The main switch of a classroom rover must be easy to press, yet safe from knocks when the rover brushes past furniture. It therefore sits behind a 33 x 27 mm window in the 2 mm side wall, and this piece holds it there. From the window's centre, two countersunk M3 screws come through the wall at 21 mm to either side and enter threaded posts, which set the back of this piece 8 mm behind the wall's inner face. The switch snaps into a 28.5 x 22 mm cut-out in a panel 0.8 to 3 mm thick; its rim is 31 x 25 x 2.2 mm, and the raised end of its rocker stands 6 mm in front of the panel. It is pressed by a finger, indoors, and 500 rovers are built a year.

A flat laser-cut plate is enough, because the posts supply the depth. I use 5052 aluminium at 1.5 mm, inside the 0.8 to 3 mm that the switch's snaps accept.

With its back 8 mm behind the wall, the plate's front is 8.5 mm below the wall's outer face. The 2.2 mm rim then lies 6.3 mm deep and the rocker's raised end 2.5 mm, out of reach of a table leg but not of a finger.

The outline is 54 x 30 mm with 3 mm corners. That leaves 4 mm strips above and below the cut-out, and 4.6 mm of metal between the cut-out and each post's hole. The holes are 4.2 mm, for posts pressed in from the back, so only the two wall screws are handled in assembly. An M3 clinch post needs about 6 mm from its hole's centre to the plate's edge, and the length of 54 mm gives it: 27 - 21 = 6 mm. A 51 mm plate would leave only 4.5 mm: the edge would bulge and the post would hold poorly. The longer plate reaches 1.5 mm further at each end, where the battery's lead passes behind it and the switch's own lead in front, along the rover. I ask the wiring's designer to lay both leads 2 mm further from the plate's ends, so that they don't rub there. The plate is tumbled and anodised black.

The model, in build123d:

```python
"""Switch plate, placed as in the rover: x is forward, y to the left, z up from the floor.

The window's centre is at x = -3.5, z = 57; the wall's outer face is at y = 71 and the plate's back at y = 61.
"""

from build123d import *

HULL_W = 142
HULL_T = 2
SIDE_MID = -3.5  # middle of the switch's window, along the rover
SWITCH_Z = 57
SWITCH_PLATE = (54, 30)  # its ends lie 6 beyond the posts' centres, as clinching needs
SWITCH_POST_H = 8
SWITCH_POSTS = [(SIDE_MID + i * 21, SWITCH_Z) for i in (-1, 1)]  # x, z
CLINCH_HOLE = {3: 4.2, 4: 5.4, 5: 6.4}
HALF_W = HULL_W / 2
THIN = 1.5  # thickness of the plate
ROCKER_SWITCH_CUT_L = 28.5  # cut-out length
ROCKER_SWITCH_CUT_W = 22  # cut-out width
SWITCH_BACK = HALF_W - HULL_T - SWITCH_POST_H

with BuildPart() as plate:
    with BuildSketch(Plane.XZ.offset(-SWITCH_BACK)):
        with Locations((SIDE_MID, SWITCH_Z)):
            RectangleRounded(*SWITCH_PLATE, 3)
            Rectangle(ROCKER_SWITCH_CUT_L, ROCKER_SWITCH_CUT_W, mode=Mode.SUBTRACT)
        with Locations(*SWITCH_POSTS):
            Circle(CLINCH_HOLE[3] / 2, mode=Mode.SUBTRACT)
    extrude(amount=-THIN)

result = plate.part
```
